Needed 50,000 times a year, this pulley turns the brush roller of a robot vacuum cleaner at about 1,200 rpm, driven by a round-toothed belt (1.5 mm pitch, 4 mm wide, teeth 0.55 mm high and 0.96 mm wide at the root) from a motor pulley with 14 teeth and two flanges, which runs at 4,300 rpm and gives up to 43 mN m. From the roller-side face of its ball bearing (bore 12 mm, 4 mm long), the belt's middle lies at 7.7 mm and a bush with a 4 mm bore from 11.4 to 15.4 mm; the roller's 6.1 mm square peg comes in from the other side and ends at 3.9 mm. The case round it has an inner radius of 13.5 mm and gets some fine dust.

The speeds ask for 4,300 / 1,200 = 3.6, so 14 teeth on the motor call for 50 here. That is a pitch diameter of 23.9 mm. With its flange the pulley measures 25.9 mm and clears the case by about 0.6 mm.

Acetal runs well in the bush and moulds the fine teeth accurately. The 12 mm seat is pressed into the bearing up to a shoulder; a 3.8 mm journal runs in the bush at the far end, so the belt's pull of about 13 N lies between two supports. The square socket sits inside the bearing seat, which saves length and still leaves about 1.5 mm of wall at its corners.

One flange is enough, because the motor pulley has two. The open side lets the belt slip on, and the teeth draw straight out of the mould. A recess behind them keeps rim and web near 1.7 mm, so that they don't sink.

The grooves are round like the belt's teeth, and leave them at least 0.04 mm of room all round. With straight flanks, a groove would be about 0.05 mm narrower on each side than a round tooth half-way down, and the belt would ride high. The curve is drawn from the tooth's height and width alone, so before the mould is cut it must be compared with the belt maker's groove profile for 1.5 mm pitch and 50 teeth.

The part in FreeCAD (millimetres):

```python
"""Large pulley. It turns about the y axis; the bearing's roller-side face lies at y = 72.4, and the bush lies toward +y."""

import math
import FreeCAD as App
import Part
from FreeCAD import Vector

DRAFT = 0.7
GRIP = 0.06
RUN = 0.2  # play of a moulded journal or eye
SQUARE = 6
PLUG_END = 76.3
TRAY = (59, 105, -91.5, 71.5)
BELT_PITCH = 1.5
BELT_W = 4
BIG_TEETH = 50
SMALL_TEETH = 14
BELT_SPAN = 44.16
BELT_TILT = 18
BELT_Y = 80.1
BELT_LAND = 0.2
BELT_TOOTH = [(0.1, 0.55), (0.27, 0.47), (0.4, 0.34), (0.47, 0.18), (0.48, 0)]  # half a round tooth: along the belt, depth under the land
BELT_COVER_Y = 83.8
BEARING = (12, 18, 4)  # 6701


def tan(degrees):
    return math.tan(math.radians(degrees))


def disc(d, start, end, taper=0):
    """A disc about the y axis that measures d at the start and narrows by the taper."""
    height = abs(end - start)
    base, way = Vector(0, start, 0), Vector(0, math.copysign(1, end - start), 0)
    if taper:
        return Part.makeCone(d / 2, d / 2 - height * tan(taper), height, base, way)
    return Part.makeCylinder(d / 2, height, base, way)


def square(size, start, end, taper=DRAFT):
    """A square plug on the y axis that measures size at the start and narrows by the taper."""
    wires = []
    for y, h in [(start, size / 2), (end, size / 2 - abs(end - start) * tan(taper))]:
        wires.append(Part.makePolygon([Vector(x, y, z) for x, z in [(-h, -h), (h, -h), (h, h), (-h, h), (-h, -h)]]))
    return Part.makeLoft(wires, True, True)


def boss(foot, top, d):
    """A drafted boss that measures d at the top."""
    return disc(d + 2 * abs(top - foot) * tan(DRAFT), foot, top, DRAFT)


BEARING_Y = TRAY[3] + 0.9
PULLEY_R = [n * BELT_PITCH / math.tau for n in (BIG_TEETH, SMALL_TEETH)]
PULLEY_FLANGE, PULLEY_END = BELT_Y - BELT_W / 2 - 0.3, BELT_Y + BELT_W / 2 + 0.6
BELT_LEAN = math.asin((PULLEY_R[0] - PULLEY_R[1]) / BELT_SPAN)
BELT_RUN, BELT_WRAP = BELT_SPAN * math.cos(BELT_LEAN), PULLEY_R[1] * (math.pi - 2 * BELT_LEAN)


def belt_teeth(first, count, play=0):
    """Corners of a row of teeth, as (along, out)."""
    half = [(along + play, -BELT_LAND - depth - play * bool(depth)) for along, depth in BELT_TOOTH]
    return [(first + k * BELT_PITCH + along, out) for k in range(count) for along, out in [(-a, o) for a, o in half[::-1]] + half]


def pulley_teeth(start_y, end_y):
    """The grooves lie under the belt's teeth."""
    r = PULLEY_R[0]
    start, angle = 2 * BELT_RUN + BELT_WRAP, BELT_LEAN - math.pi / 2
    points = []
    for s, out in belt_teeth((BELT_PITCH / 2 - start) % BELT_PITCH, BIG_TEETH, 0.06):
        a = math.radians(BELT_TILT) + angle - s / r
        points.append(Vector((r + out) * math.cos(a), start_y, (r + out) * math.sin(a)))
    outline = Part.makePolygon(points + [points[0]])
    return Part.Face(outline).extrude(Vector(0, end_y - start_y, 0))


def make_large_pulley():
    y, flange, end = TRAY[3] + 0.1, PULLEY_FLANGE, PULLEY_END
    p = disc(BEARING[0] + GRIP / 2, y, BEARING_Y + BEARING[2])
    p = p.fuse(disc(BEARING[0] + 1.4, BEARING_Y + BEARING[2], flange - 0.9))
    p = p.fuse(disc(2 * PULLEY_R[0] + 2, flange - 0.9, flange))
    p = p.fuse(pulley_teeth(flange, end))
    p = p.cut(disc(2 * PULLEY_R[0] - 5, end, flange + 0.7, 2))
    p = p.fuse(boss(flange, BELT_COVER_Y - 0.3, 5.2))
    p = p.fuse(disc(4 - RUN, flange, BELT_COVER_Y + 3.6)).removeSplitter()
    p = p.cut(square(SQUARE + 0.3, y, PLUG_END + 0.3))
    p = p.cut(square(SQUARE + 1.2, y, y + 0.5, 45))
    p = p.cut(disc(2, PLUG_END, BELT_COVER_Y - 1, DRAFT))
    return p.removeSplitter()


result = make_large_pulley()
Part.show(result)
```
